Needed 500 times a year, this wheel lets a driver with one roller turn a 21-pocket tool drum by one pocket per turn and lock it in between. It lies on the drum hub's upper face, a 160 mm flange with a 99.95 mm spigot and six M8 threads and, midway between two of them, an 8 mm dowel on a 132 mm circle; the driver's axis is 195 mm from the drum's and, seen from above with pocket 1 at the spindle, 30° anticlockwise from the dowel, its 16 mm roller circles at 29.06 mm and hangs 2.4 to 13.4 mm above the hub's face, its locking segment has a radius of 17.5 mm, its crank passes at 14 mm, and a sensor needs a stud with an M8 thread at 126 mm radius, 70° anticlockwise from the dowel. The roller pushes with up to 1.03 kN, pockets at 275 mm radius must stop within a small part of 0.5 mm, and a million tool changes take up to ten steps each, with yearly greasing.

Slots for moving and arcs for locking alternate round a rim of 386 mm diameter, 21 of each. The slots are 16.2 mm wide, so the roller has 0.2 mm of play. The arcs have a radius of 17.6 mm, only 0.1 mm more than the segment, so the segment sets where the drum stands. Each slot's floor stays 0.6 mm clear of the roller, and its mouth is rounded to lead the roller in.

At mid-step the wheel passes on 1,030 × 0.166 = 171 N m. It is 12 mm thick, which leaves 2 mm under the crank.

Roller and segment work on its edges for millions of steps, so I take 42CrMo4 and nitride it, which distorts it little. The blank is laser cut. Slots, arcs and bore are then milled in one set-up, so that their spacing is true to the bore, which is ground after nitriding.

Seven 52 mm windows take out 7 × 2,124 × 12 mm³, or 1.4 kg, that the motor needn't start and stop.

CAD program (FreeCAD, mm):

```python
"""Geneva wheel, about the drum's axis; the hub's upper face, on which it lies, is at z = 86."""

from math import cos, hypot, radians, sin

import FreeCAD as App
import Part
from FreeCAD import Vector


def polar(radius, angle):
    return Vector(radius * cos(radians(angle)), radius * sin(radians(angle)), 0)


def circle_of(radius, count, start=0):
    return [polar(radius, start + k * 360 / count) for k in range(count)]


POCKETS = 21
POCKET_PITCH = 360 / POCKETS
HUB_D = 100
HUB_PCD = 132
GENEVA_CENTRES, GENEVA_ANGLE = 195, 60
GENEVA_CRANK = GENEVA_CENTRES * sin(radians(POCKET_PITCH / 2))
GENEVA_ROLLER_D = 16
GENEVA_LOCK_R = 17.5
GENEVA_SLOT_PLAY, GENEVA_LOCK_PLAY = 0.2, 0.1  # the roller carries the wheel, the locking segment centres it
GENEVA_R = hypot(GENEVA_CENTRES * cos(radians(POCKET_PITCH / 2)), GENEVA_ROLLER_D / 2)
GENEVA_Z, GENEVA_WHEEL = 86, 12
FLAG_R, FLAG_ANGLE = 126, 100
HOME_SENSOR = polar(FLAG_R, FLAG_ANGLE)


def rounds(places, d, low, high):
    return [Part.makeCylinder(d / 2, high - low, place + Vector(0, 0, low)) for place in places]


def around(shape, start):
    """One copy of the shape per pocket, turned about the wheel's axis."""
    return [shape.rotated(Vector(0, 0, 0), Vector(0, 0, 1), start + k * POCKET_PITCH) for k in range(POCKETS)]


HUB_BOLTS, HUB_DOWEL = circle_of(HUB_PCD / 2, 6), polar(HUB_PCD / 2, 30)
GENEVA_TOP, GENEVA_WINDOWS = GENEVA_Z + GENEVA_WHEEL, (112, 7, 52)  # circle, count and diameter
SLOT_WIDTH, SLOT_FLOOR, ARC_R = GENEVA_ROLLER_D + GENEVA_SLOT_PLAY, GENEVA_CENTRES - GENEVA_CRANK - 0.5, GENEVA_LOCK_R + GENEVA_LOCK_PLAY
SLOT_MOUTH_R = 1.5  # leads the roller in while the lock still has its play


def slot_cutter():
    """A slot along +x, round at its floor and open past the rim."""
    half, end = SLOT_WIDTH / 2, GENEVA_CENTRES + 10
    a = Vector(SLOT_FLOOR, half, GENEVA_Z)
    b = Vector(SLOT_FLOOR, -half, GENEVA_Z)
    c = Vector(end, -half, GENEVA_Z)
    d = Vector(end, half, GENEVA_Z)
    floor = Part.Arc(a, Vector(SLOT_FLOOR - half, 0, GENEVA_Z), b)
    sides = [Part.LineSegment(b, c), Part.LineSegment(c, d), Part.LineSegment(d, a)]
    outline = Part.Wire([curve.toShape() for curve in [floor] + sides])
    return Part.Face(outline).extrude(Vector(0, 0, GENEVA_WHEEL))


def geneva_star():
    """21 slots and 21 locking arcs; at rest an arc faces the driver."""
    circle, count, window = GENEVA_WINDOWS
    star = Part.makeCylinder(GENEVA_R, GENEVA_WHEEL, Vector(0, 0, GENEVA_Z))
    star = star.cut(around(slot_cutter(), GENEVA_ANGLE + POCKET_PITCH / 2))

    # upright edges where the slots break through the rim
    mouths = [
        e for e in star.Edges
        if e.BoundBox.ZLength > GENEVA_WHEEL / 2
        and abs(hypot(e.CenterOfMass.x, e.CenterOfMass.y) - GENEVA_R) < 0.01
    ]
    star = star.makeFillet(SLOT_MOUTH_R, mouths)

    lock = Part.makeCylinder(ARC_R, GENEVA_WHEEL, Vector(GENEVA_CENTRES, 0, GENEVA_Z))
    star = star.cut(around(lock, GENEVA_ANGLE))
    hub = rounds([Vector(0, 0, 0)], HUB_D, GENEVA_Z, GENEVA_TOP)
    windows = rounds(circle_of(circle, count, FLAG_ANGLE + 180 / count), window, GENEVA_Z, GENEVA_TOP)
    return star.cut(hub + windows)


wheel = geneva_star()
wheel = wheel.cut(
    rounds(HUB_BOLTS, 9, GENEVA_Z, GENEVA_TOP)
    + rounds([HUB_DOWEL, HOME_SENSOR], 8, GENEVA_Z, GENEVA_TOP)
)

result = wheel
Part.show(result)
```
